- One of four that carry torque from a steel spring hub to an aluminium arm, and pull the two together.
- Datum: the floor of a 21 mm recess in the arm's back.
- Arm: 5.5 mm hole, 3.7 mm deep from the datum to the spring hub; the four lie on a 12.5 mm circle.
- Spring hub: 5.5 mm seat, 4.3 mm deep, then a 4.2 mm hole. An M3 screw comes through from the far side and ends 3.15 mm from the datum.
- Behind the datum, a sensor chip stands 1.7 mm away and a 4 mm magnet sits on the circle's axis. The sensor's two screws, on an 11 mm circle, have 3 mm heads that stand 1.3 mm away, and the bushes pass over them as the joint turns.
- Load: 48 N m shared by the four, in both directions, with no play allowed.
- Number: 80 a year.

Each bush carries 48 / (4 × 0.00625) = 1.9 kN across the joint, and an M3 screw in a clearance hole would slip. So the piece is a dowel and a nut in one: its shank takes the shear and its thread takes the screw.

The shank is ground to 5.52 mm, a press fit of 0.02 mm in both parts. At 7.7 mm long it passes the arm's 3.7 mm and enters the spring hub by 4 mm, 0.3 mm short of the seat's floor, so the screw can draw the parts tight. The screw finds 4.55 mm of thread.

With the M3 bore, the shear area is about 16.9 mm², or 114 MPa. That suits 42CrMo4, turned, tapped and blackened. The head is 7.2 mm across, which clears its neighbours and the magnet. At 0.9 mm thick it stays 0.8 mm from the chip and passes the heads of the sensor's screws with 0.4 mm to spare.

The model, in CadQuery:

```python
"""Drive bush. Dowel and nut in one"""

import cadquery as cq

LEAD_IN = 0.3
PRESS = 0.02  # interference of a pin or bush
ROLLER_W = 5
CAP_LIP = 0.9
CASE_L = 34
SHOULDER_DEPTH = 12
SHOULDER_T = 5.5
FELT_GAP = 0.9
FLANGE_H = 5.3
SPRING_T = 8
BUSH_D, BUSH_SEAT, BUSH_HEAD_D, BUSH_HEAD_T = 5.5, 4, 7.2, 0.9
MAGNET_GAP = 0.8
SPIRAL_W = 15
SPIRAL_CLEAR = 0.7  # to the cover's back
COVER_L = 29
COVER_BACK_T = 2
POST_CLEAR = 0.1  # from the spiral spring to the encoder's board
ENCODER_T = 1
CHIP_T = 1.2
ROLLER_Z = -SHOULDER_DEPTH - SHOULDER_T - ROLLER_W
CAP_Z = ROLLER_Z - CAP_LIP
FLANGE_Z = CAP_Z - FELT_GAP
SPRING_Z = FLANGE_Z - FLANGE_H
COVER_Z = -CASE_L
COVER_DEPTH = COVER_L - COVER_BACK_T
SPIRAL_Z = COVER_Z - COVER_DEPTH + SPIRAL_CLEAR + SPIRAL_W
ENCODER_Z = SPIRAL_Z + POST_CLEAR
MAGNET_Z = ENCODER_Z + ENCODER_T + CHIP_T + MAGNET_GAP
BUSH_Z = MAGNET_Z + BUSH_HEAD_T
BUSH_L = SPRING_Z - SPRING_T + BUSH_SEAT - BUSH_Z

bush = (
    cq.Workplane("XY")
    .circle((BUSH_D + PRESS) / 2)
    .extrude(BUSH_L)
    .faces(">Z")
    .edges()
    .chamfer(LEAD_IN)
    .faces("<Z")
    .workplane()
    .circle(BUSH_HEAD_D / 2)
    .extrude(BUSH_HEAD_T)
    .faces(">Z")
    .workplane()
    .hole(3)  # M3
)

result = bush
```
